- Hollow shaft in a robot's wrist: carries a mitre gear in front and is driven through a splined sleeve at the rear.
- Datum: the mitre gears' common apex; distances run rearward.
- Mitre gear from 30 to 54 mm: bore Ø30, keyway 5 × 2.3 mm. A 4 mm shim lies behind it.
- Bearings 30 × 47 × 9 at 58 to 67 (locating) and 247 to 256.
- Shaft seal for Ø30 at 258 to 265.
- Sleeve: 28-tooth, module 1 spline, engaging from 276 to 291.
- Inside runs a Ø15 shaft. Its bearings are 12 × 24 × 6 at 29 to 35 (outer ring fixed here) and 12 × 21 × 5 at 278 to 283 (free to slide). Its seal, 12 × 22 × 7, ends at 291.
- Housing bore between the bearings: Ø42.
- 11 N m peak, 2,970 rpm; 200 a year.

This is a shaft on the outside and a bearing housing on the inside, so it is turned from 42CrMo4. The seal's lip runs at 4.7 m/s, too fast for this steel as tempered, so its land is induction-hardened to 55 HRC and then ground.

Both journals are Ø30.01. Between them the body is Ø35, which gives each bearing a shoulder and clears the housing by 3.5 mm. The gear backs on to its shim and the front bearing, so the shim's thickness sets the mesh.

Through the middle runs a Ø19 bore, 2 mm clear of the inner shaft. The front seat is Ø24.025, for a bonded ring; the rear one is Ø21.01, so that ring can slide as the shafts warm. The 5 mm keyway leaves 2.5 mm of wall over the bore.

A Ø25 relief lets the spline cutter run out. Apart from the lead-in at the mouth, the thinnest place is under the spline at the seal, 1.75 mm. There 11 N m gives 11,000 / 1,450 = 8 MPa.

The part in CadQuery (millimetres):

```python
"""Pitch quill."""

from math import acos, cos, degrees, pi, radians, sin, tan
import cadquery as cq

LEAD = 0.8
TIGHT = 0.01
SLIDING = 0.01
BONDED = 0.025  # added to a seat that holds its bearing by retaining compound
KEY = dict(width=5, shaft=3)  # DIN 6885-1; shaft is the depth of the keyway
BEARING = {"6801": (12, 21, 5), "6901": (12, 24, 6), "6906": (30, 47, 9)}  # ISO 15
SEAL = {"Pinion": (12, 22, 7)}  # DIN 3760 shaft seals
PITCH_TUBE = dict(journal=30)
TUBE_END = dict(key=14)
SPLINE = dict(module=1, teeth=28, length=15, relief=25, lead=(2, 3.5))
SPLINE_PLAY = 0.03
BIG_MITRE = dict(back=54, shim=4)
SMALL_MITRE = dict(back=28, shim=1)
QUILL = dict(d=35, bore=19, start=29, shoulder=247, land=267, end=291, key_at=44.5)
PINION_SHAFT = dict(shoulder=278)


def polar(r, angle):
    return r * cos(radians(angle)), r * sin(radians(angle))


def turned(profile):
    """Revolves corners (radius, z) about the z axis."""
    return cq.Workplane("XZ").polyline(profile).close().revolve(360, (0, 0, 0), (0, 1, 0))


def flank(module, teeth, backlash, below=1.25, above=1):
    """Root, pitch and tip points of an involute flank as (radius, angle from the tooth's middle)."""
    r = module * teeth / 2

    def involute(a):
        return tan(a) - a

    def half(q):
        pressure = acos(min(r * cos(radians(20)) / q, 1))
        return (pi * module / 2 - backlash) / (2 * r) + involute(radians(20)) - involute(pressure)

    return [(q, degrees(half(q))) for q in (r - below * module, r, r + above * module)]


def spline(module, teeth, length, lead, end):
    """A splined shaft end that points along z."""
    (root, a), (r, b), (tip, c) = flank(module, teeth, SPLINE_PLAY)
    outline = cq.Workplane("XY", origin=(0, 0, end - length)).moveTo(*polar(root, -a))
    for k in range(teeth):
        t = 360 * k / teeth
        if k:
            outline = outline.lineTo(*polar(root, t - a))
        outline = (
            outline.threePointArc(polar(r, t - b), polar(tip, t - c))
            .lineTo(*polar(tip, t + c))
            .threePointArc(polar(r, t + b), polar(root, t + a))
        )
    lead_in = turned([(tip - lead[0], end), (tip + lead[0], end), (tip + lead[0], end - 2 * lead[1])])
    return outline.close().extrude(length).cut(lead_in)


START, END = QUILL["start"], QUILL["end"]
PITCH_JOURNAL = PITCH_TUBE["journal"] + TIGHT
QUILL_SHOULDER = BIG_MITRE["back"] + BIG_MITRE["shim"] + BEARING["6906"][2]
PINION_BEARING = SMALL_MITRE["back"] + SMALL_MITRE["shim"]

journal, body, relief = PITCH_JOURNAL / 2, QUILL["d"] / 2, SPLINE["relief"] / 2
lead = 0.5
QUILL_PROFILE = [
    (0, START),
    (journal - lead, START),
    (journal, START + lead),
    (journal, QUILL_SHOULDER),
    (body - lead, QUILL_SHOULDER),
    (body, QUILL_SHOULDER + lead),
    (body, QUILL["shoulder"] - lead),
    (body - lead, QUILL["shoulder"]),
    (journal, QUILL["shoulder"]),
    (journal, QUILL["land"] - lead),
    (journal - lead, QUILL["land"]),
    (relief, QUILL["land"]),
    (relief, END),
    (0, END),
]

bearing_seat = (BEARING["6901"][1] + BONDED) / 2
bearing_end = PINION_BEARING + BEARING["6901"][2]
floating = (BEARING["6801"][1] + SLIDING) / 2
floating_start = PINION_SHAFT["shoulder"] - 0.5
seal_seat = SEAL["Pinion"][1] / 2
seal_start = END - SEAL["Pinion"][2]
BORE_PROFILE = [
    (0, START),
    (bearing_seat + LEAD, START),
    (bearing_seat, START + LEAD),
    (bearing_seat, bearing_end),
    (QUILL["bore"] / 2, bearing_end),
    (QUILL["bore"] / 2, floating_start),
    (floating, floating_start),
    (floating, seal_start),
    (seal_seat, seal_start),
    (seal_seat, END - LEAD),
    (seal_seat + LEAD, END),
    (0, END),
]

# The floor of the keyway is on the +x side
keyway = (
    cq.Workplane("YZ", origin=(PITCH_TUBE["journal"] / 2 - KEY["shaft"], 0, QUILL["key_at"]))
    .slot2D(TUBE_END["key"], KEY["width"], 90)
    .extrude(PITCH_TUBE["journal"] / 2)
)

quill = (
    turned(QUILL_PROFILE)
    .union(spline(SPLINE["module"], SPLINE["teeth"], SPLINE["length"], SPLINE["lead"], END))
    .cut(turned(BORE_PROFILE))
    .cut(keyway)
)

result = quill
```
